On a powered exercise glove, this piece lies over the nail end of a digit and ties the actuator to the fingertip. Its near edge is sewn to a cover 19 mm wide. Measured from that seam, the actuator's seats, all 17.4 mm wide, are centred at 0 and 15.5 mm, and a last one runs from 26.5 to 40 mm with a thin nose, 15.4 mm wide, to 42.5 mm. Seats and nose have 1 mm corners, and are bonded on after all sewing is done. A soft pocket for a finger 18 to 20 mm across is sewn round the other edges and takes its outline from them. The digit holds 60 g, about 0.6 N, at its tip, and curls with every stroke. Four a glove make 120,000 a year.

The seats are bonded on, the edge is sewn and the piece bends between the seats, so it is 2 mm faced neoprene. Foam that thin follows the curl, and 0.6 N is a small load for its knitted face. It is cut flat with a steel-rule die.

The width stays at 19 mm from the near seam on. That leaves 0.8 mm beyond each side of a 17.4 mm seat, and about 0.4 mm at the last one's front corners, so the bond is fully backed while the edge stays close to the finger.

The length is 46 mm. The actuator's nose ends at 42.5 mm, so 3.5 mm of cloth remains in front of it on the centreline. The round end takes that down to about 0.16 mm at the nose's front corners, so the seam round the tip has no clear strip there. It has to be sewn before the actuator is bonded on, and its stitches run under the edges of nose and seats.

Both far corners have a radius of 9.45 mm, which makes the end almost a half circle. The pocket's seam then runs round the fingertip without a corner that would pucker or press on the nail.

The model, in FreeCAD:

```python
"""Tip panel."""

import math
import FreeCAD as App
import Part
from FreeCAD import Vector

PITCH = 15.5
BACK_T = 2
POCKET_T = 2
FINGER_W = 23
TIP_OVER = 17

HALF = FINGER_W / 2
INNER = HALF - POCKET_T
TIP_L = 2 * PITCH + TIP_OVER


def tip_outline(length):
    end = length - POCKET_T
    radius = INNER - 0.05
    x, y = end - radius, INNER - radius  # centres of the rounded corners
    d = radius * math.sqrt(0.5)
    return Part.Wire([
        Part.LineSegment(Vector(0, -INNER, 0), Vector(x, -INNER, 0)).toShape(),
        Part.Arc(Vector(x, -INNER, 0), Vector(x + d, -y - d, 0), Vector(end, -y, 0)).toShape(),
        Part.LineSegment(Vector(end, -y, 0), Vector(end, y, 0)).toShape(),
        Part.Arc(Vector(end, y, 0), Vector(x + d, y + d, 0), Vector(x, INNER, 0)).toShape(),
        Part.LineSegment(Vector(x, INNER, 0), Vector(0, INNER, 0)).toShape(),
        Part.LineSegment(Vector(0, INNER, 0), Vector(0, -INNER, 0)).toShape(),
    ])


flat = Part.Face(tip_outline(TIP_L))

result = flat.extrude(Vector(0, 0, BACK_T))
Part.show(result)
```
